This is the lever that presses a bag sealer's jaw shut. Distances run forward from the pivot axis, at mid-height; left and right are the user's, who faces the pivot from the front. M6 bolts cross it at 0 and 636 mm, in 10 mm sleeves that enter from the left and bear on the right side's inner face. A 15.5 mm hinge tongue and a gas spring's 15 mm eye enter from below, back of 60 mm; the eye's 6 mm pin is at 50. A channel 20.6 mm wide inside slides up over the underside, 15 mm below the axis, on 3 mm cross pins at 146.5 and 506.5, 8 mm below the axis. Four 12 mm springs push up inside at 128.5, 260.5, 392.5 and 524.5. An M5 x 0.5 switch sits underneath at 565; M6 rivet nuts (9 mm holes) underneath at 622, the closed support, and on top at 684. Leads leave left at 35, 5 mm up, by a 5 mm grommet hole. Load: 100 N spread upward when shut, 36 Nm at the pivot when pulled against the open stop behind it. 1,500 a year.

Tongue, eye and springs all work inside the arm, so it is a tube: aluminium 6063-T6, 20 x 30 mm with 2 mm walls. That gives 16 mm inside for the 15.5 mm tongue, and 0.3 mm a side in the channel. It is sawn to 730 mm, with 20 mm behind the pivot for the open stop.

The floor is milled away up to 60 mm, which leaves both side walls whole for the pins. The springs pass through 12.5 mm holes in the floor and stand in seats 0.5 mm deep in the roof, so they can't wander. The left wall has 10 mm holes for the sleeves, the right one 6.4 mm for the bolts alone.

At the pivot, with floor and bolt holes gone, about 710 mm³ remains: 36 Nm gives 50 MPa. Shut, 100 N over 622 mm bows the tube 0.2 mm.

The part in OpenSCAD (millimetres):

```openscad
// Arm: x runs forward from the pivot axis, y to the user's right, z up from mid-height.

$fn = 96;
eps = 0.01;

MAGNET_Y = 65;
RIVET_HOLE = 9;
PIVOT_Y = 687;
ARM_W = 20;
ARM_H = 30;
ARM_WALL = 2;
ARM_R = 0.5;
ARM_L = 710;
TAIL = 20;
// lets the hinge block's tongue and the gas spring's eye into the arm
NOTCH = 60;
NOTCH_R = 3.5;
SLEEVE_D = 10;
BOLT_HOLE = 6.4;
DISC_X = PIVOT_Y - MAGNET_Y;
GRIP_X = 684;
PRESS_X = 326.5;
PRESS_PINS = [-180, 180];
PIN_D = 3;
PIN_Z = -8;
PRESS_SPRINGS = [-198, -66, 66, 198];
SPRING_HOLE = 12.5;
SPRING_SEAT = 0.5;
EYE_X = 50;
EYE_HOLE = 6.1;
PAD_SWITCH_X = 565;
PAD_SWITCH_D = 5;
GROMMET_HOLE = 5;
ARM_GROMMET_AT = [35, 5]; // x, z
RAIL_BOLTS = [0, 636];

// Rectangle with rounded corners, centred
module rounded_rect(size, r) {
    offset(r = r) offset(delta = -r) square(size, center = true);
}

// Holes at [x, z] places, from the arm's -y side inward.
module side_holes(d, places, depth = ARM_W + eps) {
    for (p = places)
        translate([p[0], -ARM_W / 2 - eps, p[1]])
            rotate([-90, 0, 0])
                cylinder(d = d, h = depth + eps);
}

// Holes along the arm's middle, from height z upward.
module upright_holes(d, xs, depth = ARM_WALL + eps, z = -ARM_H / 2) {
    for (x = xs)
        translate([x, 0, z - eps])
            cylinder(d = d, h = depth + eps);
}

module tube() {
    translate([-TAIL, 0, 0])
        rotate([90, 0, 90])
            linear_extrude(height = TAIL + ARM_L)
                difference() {
                    rounded_rect([ARM_W, ARM_H], ARM_R);
                    square([ARM_W - 2 * ARM_WALL, ARM_H - 2 * ARM_WALL], center = true);
                }
}

module notch() {
    translate([0, 0, -ARM_H])
        linear_extrude(height = ARM_H)
            rounded_rect([2 * NOTCH, ARM_W - 2 * ARM_WALL], NOTCH_R);
}

module arm() {
    difference() {
        tube();
        notch();
        side_holes(BOLT_HOLE, [for (x = RAIL_BOLTS) [x, 0]]);
        side_holes(SLEEVE_D, [for (x = RAIL_BOLTS) [x, 0]], ARM_WALL + eps);
        side_holes(EYE_HOLE, [[EYE_X, 0]]);
        side_holes(PIN_D, [for (x = PRESS_PINS) [PRESS_X + x, PIN_Z]]);
        upright_holes(SPRING_HOLE, [for (x = PRESS_SPRINGS) PRESS_X + x], ARM_H - ARM_WALL + SPRING_SEAT);
        upright_holes(RIVET_HOLE, [DISC_X]);
        upright_holes(RIVET_HOLE, [GRIP_X], z = ARM_H / 2 - ARM_WALL);
        upright_holes(PAD_SWITCH_D, [PAD_SWITCH_X]);
        side_holes(GROMMET_HOLE, [ARM_GROMMET_AT], ARM_WALL + eps);
    }
}

arm();
```
